A wearable back support has a sprung strut on each side of the spine. This is the full-length spring of the left strut, from the belt to a hook over the shoulder; six shorter springs nest on its front. Positions are from the middle of its foot.

- Foot: clamped over 32 mm between ledges 20.4 mm apart, by two M5 screws 8 and 23 mm up. It leans 15 degrees inward.
- Path: 24 mm inward at 120 mm up; over the shoulder at 68 mm outward, 141 forward, 401 up; ends 43 mm outward, 200 forward, 275 up, pointing straight down.
- End: carries a sensor housing on two M3 screws, 6 and 20 mm from the tip. The housing also anchors the chest strap, which pulls inward, along the strip's width, 4 mm past the tip.
- It shares a sleeve of 23 mm bore with the shorter springs.
- Stooping bends it further from its free shape, by as much as bends a straight strip to a radius of about 190 mm in a normal lift and 132 mm at worst, for 220,000 lifts.
- 40 a year.

The wearer's posture fixes the bend radius, so thickness decides the stress. At 1 mm, spring steel sees 206,000 × 1/(2 × 190) = 540 MPa in a normal lift and 780 MPa at worst. Polished and shot-peened, it should last at 860 MPa.

The path curves both ways. Bending a 13 mm strip edgewise to a 60 mm radius would stretch its edge by 11 percent, so the sideways curves are laser-cut into the blank. Only the fore-and-aft curves are rolled, while the sheet is annealed. Hardening, tempering, peening and a black zinc-flake coat follow.

The width is 20 mm at the foot, which fits the ledges and leaves room in the sleeve. It tapers to 13 mm between 37 and 237 mm up, as the moment falls. The two 3.4 mm holes for the housing lie at the tip, where there is almost no moment to concentrate: the chest strap pulls only 10 and 24 mm from them, and edgewise, where the strip is stiff.

The model, in CadQuery:

```python
"""Back spring left. x is forward, y outward, and z runs up along the leaning foot. The origin is on the sleeve's centre line, 2.6 mm ahead of the middle of the foot's lower end.
The spring is drawn for the right side, and mirrored at the end."""

from math import cos, degrees, radians, sin
import cadquery as cq

LEAF_W, LEAF_TIP_W, LEAF_T, LEAF_TAPER = 20, 13, 1, (1, 7)  # the leaves narrow between these two legs of their route
LEAF_PITCH = LEAF_T + 0.05  # with its coat and a film of grease
LEAF_AT = -2.5 * LEAF_PITCH  # ahead of the sleeve's centre line
LEAF_HOLES, TIP_HOLES, TIP_HOLE = (8, 23), (6, 20), 3.4
BACK_BENDS = [(37, 180, 7, 100), (10, -90, 18, 250), (12, 0, 22, 200), (10, -90, 20, 100), (17, 0, 32, 150), (10, -90, 9, 80), (57, 0, 128, 50), (10, -90, 28, 60)]
BACK_TIP = 43
M5_HOLE = 5.5


def turn(axis, angle):
    return cq.Location((0, 0, 0), axis, angle)


class Route:
    """The centre line of bent stock. It starts at the origin along z; side 0 bends toward x, side 90 toward y."""

    def __init__(self, bends, last):
        self.legs, self.length = [], 0
        frame = cq.Location()
        for feed, side, angle, radius in [*bends, (last, 0, 0, 0)]:
            for length, r in ((feed, 0), (radians(angle) * radius, radius)):
                if length:
                    self.legs.append((self.length, length, frame, side, r))
                    frame, self.length = self.step(frame, length, side, r), self.length + length

    @staticmethod
    def step(frame, length, side, radius):
        if not radius:
            return frame * cq.Location((0, 0, length))
        bend = cq.Location((radius, 0, 0)) * turn((0, 1, 0), degrees(length / radius)) * cq.Location((-radius, 0, 0))
        return frame * turn((0, 0, 1), side) * bend * turn((0, 0, 1), -side)

    def at(self, s):
        start, _, frame, side, radius = [leg for leg in self.legs if leg[0] <= max(s, 0)][-1]
        return self.step(frame, s - start, side, radius)


BACK = Route(BACK_BENDS, BACK_TIP)


def leaf_width(s):
    start, end = (BACK.legs[n][0] for n in LEAF_TAPER)
    return LEAF_W + (LEAF_TIP_W - LEAF_W) * min(max((s - start) / (end - start), 0), 1)


def leaf_section(s):
    return cq.Workplane(cq.Plane(BACK.at(s))).moveTo(LEAF_AT, 0).rect(LEAF_T, leaf_width(s))


def leaf_holes():
    """Place and size of each: the clamp's at the foot; at the tip, where there is almost no moment, the sensor housing's."""
    return [(s, M5_HOLE) for s in LEAF_HOLES] + [(BACK.length - s, TIP_HOLE) for s in TIP_HOLES]


def make_back_spring_right():
    """The main leaf, at the rear of a strut's seven leaves, greased between. They narrow and drop off as the moment falls.
    Posture sets their strain, so they are thin: 500 MPa at the clamp and 550 at most in a lift from the floor, and 780 at the end of the back's range,
    where the peened steel lasts at 860."""
    leaf = leaf_section(0).extrude(BACK.legs[0][1])
    for number, (start, length, _, side, radius) in enumerate(BACK.legs[1:], 1):
        if number in range(*LEAF_TAPER):
            sections = [leaf_section(start + length * k / 4).val() for k in range(5)]
            piece = cq.Workplane(obj=cq.Solid.makeLoft(sections))
        elif radius:
            c, s = cos(radians(side)), sin(radians(side))
            centre = (radius * c, radius * s)
            piece = leaf_section(start).revolve(degrees(length / radius), centre, (centre[0] - s, centre[1] + c))
        else:
            piece = leaf_section(start).extrude(length)
        leaf = leaf.union(piece)
    for s, d in leaf_holes():
        hole = cq.Workplane("YZ", origin=(LEAF_AT, 0, 0)).circle(d / 2).extrude(LEAF_T, both=True)
        leaf = leaf.cut(cq.Workplane(obj=hole.val().moved(BACK.at(s))))
    return leaf


part = make_back_spring_right()

result = part.mirror("XZ")
```
